This part holds a battery management board, 255 × 156 mm, by its back and spreads part of its 24 W of heat through a soft pad. From a point at the board's mid-height, 95 mm from its left edge, M3 posts are needed at x −89, 45 and 154, z ±72, and at (87.5, −62) and (87.5, 58). Four M5 pillars end 5 mm behind the board at (−103, 13), (−103, 68) and (168, ±45), placed to about 1 mm. Live parts, to be kept 3 mm away: 12.7 mm nuts at x 45 and 130, z −44, with bolts reaching into this part's plane, and 5.6 mm screw heads, 2.4 high, at the same x, z −24, 18 and 45. A spanner must pass at (−111, −33), and 10 mm clamp-screw heads at x −22.5 and 177.5, z −66 and 68. Height available: 166 mm. 2,000 a year.

Holding the board and shedding its heat both favour a flat aluminium plate. I take 3 mm 5052, anodised black to radiate better. It is as high as the board and 16 mm longer at each end, 287 × 156, so that the pillars stand clear of the board.

The other holes follow from what passes. Eight of 4.2 mm take clinch standoffs, and the pillar holes are 7 mm for M5 to absorb the pillars' scatter. Holes of 22 mm leave 4.6 round the live nuts, and the same size cuts a notch in the left edge for the spanner. The small live heads end 2.6 mm in front of the plate, which is too near, so each faces a 10 mm hole; the nearest metal is then √(2.6² + 2.2²) = 3.4 mm away. Four 14 mm openings, two of them notches in the right edge, clear the clamp screws. Laser cutting makes all of it in one pass, with no bends.

The part in CadQuery (millimetres):

```python
"""BMS tray. Carries the BMS clear of the cell clamp, and spreads its heat.

Drawn lying on its back: heights, z in the places given, run along Y here, and the board is on the +Z side."""

from math import cos, radians, sin
import cadquery as cq

PLATE_T = 3
CLEAR = {3: 3.4, 4: 4.5, 5: 5.5, 6: 7, 8: 9}  # screw holes
STANDOFF_D = 4.2
BAY_W = 178
BAY_Z = 190
DIVIDER_W = 22
RAIL_X = DIVIDER_W / 2 + BAY_W
PLATE_H = 174
PLATE_Z = BAY_Z - PLATE_H / 2
POSTS, CLAMPS = (-RAIL_X - DIVIDER_W / 2, 0, RAIL_X + DIVIDER_W / 2), (-67, 67)  # clamp screws about the middle of the cell clamp's plate, not of this tray
TERMINAL_X = (102, 152.5)
BREAKER = (-130, 97.5)
POLE_PITCH = 116
FUSE_PITCH = 50.8
FUSE_TILT = 35
LINE_Z = BREAKER[1] - POLE_PITCH / 2
FUSE_END = (BREAKER[0] + FUSE_PITCH * cos(radians(FUSE_TILT)), LINE_Z + FUSE_PITCH * sin(radians(FUSE_TILT)))
CELL_BAR_X = 45
PACK_BAR_X = 130
BANK_Z = -2
BMS = (TERMINAL_X[1] - PACK_BAR_X, 102)
BMS_X = (-95, 160)
BMS_H = 156
TRAY_MARGIN = 16
TRAY_SCREWS = [(-103, 13), (-103, 68), (168, -45), (168, 45)]
BAR_BOLT, BAR_HOLES = -42, (-22, 20, 47)  # along a bar
BAR_BOLTS = [(x, BANK_Z + BAR_BOLT) for x in (CELL_BAR_X, PACK_BAR_X)]
BAR_SCREWS = [(x, BANK_Z + z) for x in (CELL_BAR_X, PACK_BAR_X) for z in BAR_HOLES]
SINK_X = (CELL_BAR_X + PACK_BAR_X) / 2
SINK_HOLES = (-60, 60)
BMS_SCREWS = [(x, z) for x in (BMS_X[0] + 6, CELL_BAR_X, BMS_X[1] - 6) for z in (6 - BMS_H / 2, BMS_H / 2 - 6)]
SINK_SCREWS = [(SINK_X, BANK_Z + z) for z in SINK_HOLES]
CUT_R = 3
CLAMP_SCREWS = [(x, PLATE_Z + z) for x in POSTS for z in CLAMPS]

tray = (
    cq.Workplane("XY", origin=(sum(BMS_X) / 2, 0, 0))
    .box(BMS_X[1] - BMS_X[0] + 2 * TRAY_MARGIN, BMS_H, PLATE_T, centered=(True, True, False))
    .edges("|Z")
    .fillet(CUT_R)
    .faces(">Z")
    .workplane(origin=(0, 0, 0))
    .pushPoints(BMS_SCREWS + SINK_SCREWS)
    .hole(STANDOFF_D)
    .pushPoints(TRAY_SCREWS)
    .hole(CLEAR[6])  # wide, as the pillars stand on weld studs
    .pushPoints(BAR_BOLTS + [(FUSE_END[0] - BMS[0], FUSE_END[1] - BMS[1])])  # clear of live bolts, and of the fuse's spanner
    .hole(22)
    .pushPoints(BAR_SCREWS)
    .hole(10)
    .pushPoints([(x - BMS[0], z - BMS[1]) for x, z in CLAMP_SCREWS if x >= 0])  # room for the clamp screws' heads
    .hole(14)
)

result = tray
```
